In a hand winch's slow speed, a 12-tooth pinion drives a 24-tooth wheel. Three of these parts, side by side, form that wheel and may fill 9.5 mm of its shaft. The pinion has module 2.75, a 20 degree pressure angle, a profile shift of +0.3 and a tip radius of 20.1 mm, and its axis is 50.75 mm away. The wheel's shaft is 15.85 mm across with two flats 13 mm apart. The frame's floor lies 39.7 mm from the shaft's axis.

The three together carry 1.1 kN at the teeth at rated pull, and 2.6 kN if the crank is pushed too hard. They run greased, outdoors. The need is 150,000 a year.

At 150,000 a year, a plate that leaves the press with finished teeth avoids gear cutting. Each is 3 mm C45, blanked in one stroke, so three fill 9 mm of the 9.5 mm. Quenching and tempering to 42 HRC gives strength and wear resistance. Lewis's formula with a factor of 0.35 puts the root at 2,640 / (9 × 2.75 × 0.35) = 305 MPa in the overload case.

The axes stand wider than the standard 49.5 mm, and a profile shift of +0.2 fills that gap. The tip radius becomes 36.3 mm, 3.4 mm clear of the floor. The teeth are thinned by 0.25 mm as their share of the backlash, and the roots are rounded.

The hole is 16 mm with flats 13.1 mm apart, so it slides onto the shaft and drives without a key.

CAD program (FreeCAD, mm):

```python
"""Middle gear plate."""

from math import acos, cos, degrees, pi, radians, sin, sqrt, tan

import FreeCAD as App
import Part
from FreeCAD import Vector


def polar(r, angle):
    return Vector(r * cos(radians(angle)), r * sin(radians(angle)), 0)


MODULE, PRESSURE_ANGLE, BACKLASH, ROOT_ROUND = 2.75, 20, 0.5, 1.3
MID_TEETH, MID_SHIFT = 24, 0.2
PLATE_T = 3
SEAT_D = 16
SEAT_AF = 13
KEY_PLAY = 0.1


def flatted(d, across):
    """A circle with two flats, which face +x and -x."""
    x = across / 2
    y = sqrt((d / 2) ** 2 - x**2)
    edges = [
        Part.LineSegment(Vector(x, -y, 0), Vector(x, y, 0)).toShape(),
        Part.Arc(Vector(x, y, 0), Vector(0, d / 2, 0), Vector(-x, y, 0)).toShape(),
        Part.LineSegment(Vector(-x, y, 0), Vector(-x, -y, 0)).toShape(),
        Part.Arc(Vector(-x, -y, 0), Vector(0, -d / 2, 0), Vector(x, -y, 0)).toShape(),
    ]
    return Part.Face(Part.Wire(edges))


def gear_outline(teeth, shift):
    """Involute teeth with round roots; one tooth points along +x."""
    pitch_r, alpha = MODULE * teeth / 2, radians(PRESSURE_ANGLE)
    base_r, tip_r, root_r = pitch_r * cos(alpha), pitch_r + MODULE * (1 + shift), pitch_r - MODULE * (1.25 - shift)
    thick = MODULE * (pi / 2 + 2 * shift * tan(alpha)) - BACKLASH / 2

    def half(r):
        roll = acos(min(base_r / r, 1))
        return degrees(thick / 2 / pitch_r + tan(alpha) - alpha - tan(roll) + roll)

    foot_r, step = root_r + ROOT_ROUND, 360 / teeth
    flank = [foot_r + (tip_r - foot_r) * k / 4 for k in range(5)]
    edges = []
    for k in range(teeth):
        rise = [polar(r, k * step - half(r)) for r in flank]
        fall = [polar(r, k * step + half(r)) for r in reversed(flank)]
        root = [polar(root_r, (k + 0.5) * step), polar(foot_r, (k + 1) * step - half(foot_r))]
        points = [*rise, polar(tip_r, k * step), *fall, *root]
        for i in range(0, 12, 2):
            edges.append(Part.Arc(points[i], points[i + 1], points[i + 2]).toShape())
    return Part.Face(Part.Wire(edges))


teeth = MID_TEETH
shift = MID_SHIFT
width = PLATE_T

gear = gear_outline(teeth, shift).extrude(Vector(0, 0, width))
seat = flatted(SEAT_D, SEAT_AF + KEY_PLAY).extrude(Vector(0, 0, width))

result = gear.cut(seat)
Part.show(result)
```
